This is one half of a round pocket lighter's case, which is also its petrol tank. 30,000 a year.

Datum: case centre; X toward the button, Y toward the lid, Z = 0 at the seam with the other half.
- Flush with the lid: radius 25.4, face at Z 5.0, rim rounded 4.5. The lid meets it along Y = 13.
- Hinge axis at X -20.8, Y 11. A 2.5 mm post runs along it and ends at Z 4.8, inside the hole, and its screw clamps this half on a sleeve ending at Z 4.4. The 6 mm barrel round it turns and must stay free.
- The lid's stop puts about 120 N on the hinge hole.
- A wheel axle ends at X -4.5, Y 11, Z 4.2. An M1.6 screw with a 3.3 mm head draws it against this piece.
- Half seats in the seam: a 6.0 mm bush along -Y, a 4.0 mm bush 19 degrees above X, and a 0.8 mm tongue at the hinge end, from Y -1.1 to 8.2.
- Solderable, bright, with line ornament.

The sleeve at 4.4 and the flush face at 5.0 leave a 0.6 mm wall. I draw it from C260 brass, which takes the rounded rim, solders well and chromes brightly. Holes are pierced after the draw so that they don't stretch.

The rim is cut away above Y 8.3 at the hinge, and only the flat face runs on, as an ear of 3 mm radius with a 2.6 mm hole. The post ends 0.2 mm below the face, so the 120 N bears on 2.5 × 0.4 mm, which is 120 MPa. Below the ear the rim squares off to a 1 mm edge.

At the axle the wall is sunk 0.2 mm: outside it seats the screw's head, inside it forms a pad that meets the axle at 4.2. The 1.9 mm hole gives the screw 0.3 mm of play, so the axle can settle.

The half seats have 0.1 mm of play on the diameter or width for solder. Engraved lines are at most 0.15 mm deep and leave 0.45 mm of wall.

The part in CadQuery (millimetres):

```python
"""Upper shell."""

from math import cos, radians, sin
import cadquery as cq


def polar(r, angle):
    return cq.Vector(r * cos(radians(angle)), r * sin(radians(angle)), 0)


CASE_R, CASE_T, RIM_R, JOINT, GAP = 25.4, 10.0, 4.5, 13.0, 0.1
SHELL_T = 0.6
FACE = CASE_T / 2
INSIDE = CASE_T / 2 - SHELL_T
SHOULDER, SHOULDER_R, EDGE_R = (-10, 5.5), 14.0, 1.0  # the squared rim under the hinge
SILL, EAR_ROOT, SEAM_R, TONGUE_W = 8.3, -23.1, 0.1, 0.8
BAND_X, BAND_HALF, BAND_PITCH, BAND_DEEP = (2.5, 10.7), 8.7, 0.4, 0.15
FRAME, FRAME_DEEP = [(6.5, -19.7), (-21.3, 6.4), (-21.3, 1.2), (1.1, -20.3)], 0.1
HINGE = cq.Vector(-20.8, 11, 0)
EAR_R = 3.0
POST_D = 2.5
SCREW_D = 1.6
AXLE = cq.Vector(-4.5, HINGE.y, 0)
AXLE_HEAD_D = 3.3
DIMPLE = 0.2
AXLE_PLAY = 0.3
DECK_T = 0.6
DECK_TOP = -0.5
NECK_D = 6.0
BUTTON_ANGLE = 19
GUIDE_D = 4.0
BUTTON_PLANE = cq.Plane(origin=(0, 0, 0), xDir=polar(1, 90 + BUTTON_ANGLE), normal=polar(1, BUTTON_ANGLE))
PLAN = cq.Plane.XZ()  # X and Z, seen from below


def disc(wall, r=CASE_R, centre=(0, 0), edge=RIM_R):
    """The upper half of the case as a solid disc, less a wall all round."""
    return (
        cq.Workplane("XY")
        .moveTo(*centre)
        .circle(r - wall)
        .extrude(CASE_T / 2 - wall)
        .faces(">Z")
        .edges()
        .fillet(edge - wall)
    )


def body_form(wall):
    return disc(wall).union(disc(wall, SHOULDER_R, SHOULDER, EDGE_R))


def engraving():
    """The lines on each face, as (points, depth), cut with a 90 degree point."""
    bands = [
        ([(x + k * BAND_PITCH, -BAND_HALF), (x + k * BAND_PITCH, BAND_HALF)], BAND_DEEP)
        for x in BAND_X
        for k in (-1, 0, 1)
    ]
    return bands + [(FRAME, FRAME_DEEP)]


def shell():
    part = body_form(0).cut(body_form(SHELL_T))
    part = part.cut(
        cq.Workplane("XY")
        .box(2 * CASE_R, CASE_R, CASE_T + 2, centered=(True, False, True))
        .translate((0, JOINT, 0))
    )

    # the rim opens for the hinge, and the face runs on as the ear
    part = part.cut(
        cq.Workplane("XY")
        .box(10, 10, CASE_T + 2, centered=(True, False, True))
        .translate((HINGE.x + EAR_R - 5, SILL, 0))
    )
    level = cq.Workplane("XY", origin=(0, 0, INSIDE))
    ear = (
        level.polyline(
            [
                (EAR_ROOT, SILL),
                (HINGE.x + EAR_R, SILL),
                (HINGE.x + EAR_R, JOINT),
                (HINGE.x, JOINT),
                (EAR_ROOT, HINGE.y),
            ]
        )
        .close()
        .extrude(SHELL_T, combine=False)
        .union(level.moveTo(HINGE.x, HINGE.y).circle(EAR_R).extrude(SHELL_T, combine=False))
        .cut(level.moveTo(HINGE.x, HINGE.y).circle((POST_D + GAP) / 2).extrude(SHELL_T, combine=False))
    )
    part = part.union(ear)

    # the seam, and half seats for the deck's tongue and both bushes
    part = part.cut(cq.Workplane(obj=cq.Solid.makeTorus(CASE_R, SEAM_R)))
    part = part.cut(
        cq.Workplane("XY")
        .box(10, 10, TONGUE_W + GAP, centered=(True, False, True))
        .translate((HINGE.x - 5, DECK_TOP - DECK_T, 0))
    )
    for plane, d in ((PLAN, NECK_D), (BUTTON_PLANE, GUIDE_D)):
        part = part.cut(
            cq.Workplane(plane)
            .workplane(offset=CASE_R)
            .circle((d + GAP) / 2)
            .extrude(RIM_R, both=True)
        )

    for points, deep in engraving():
        for a, b in zip(points, points[1:]):
            way = cq.Vector(*b, 0) - cq.Vector(*a, 0)
            across = cq.Vector(0, 0, 1).cross(way)
            part = part.cut(
                cq.Workplane(cq.Plane(origin=(*a, FACE), xDir=across, normal=way))
                .polyline([(0, -deep), (2 * deep, deep), (-2 * deep, deep)])
                .close()
                .extrude(way.Length)
            )
    return part


# sunk seat for the axle screw; its back bears on the wheel's axle
seat = (
    cq.Workplane("XY", origin=(AXLE.x, AXLE.y, INSIDE))
    .circle((AXLE_HEAD_D + AXLE_PLAY) / 2 + GAP)
    .extrude(-DIMPLE)
)
result = (
    shell()
    .union(seat)
    .copyWorkplane(cq.Workplane("XY", origin=(0, 0, FACE)))
    .pushPoints([(AXLE.x, AXLE.y)])
    .cboreHole(SCREW_D + AXLE_PLAY, AXLE_HEAD_D + AXLE_PLAY, DIMPLE)
)
```
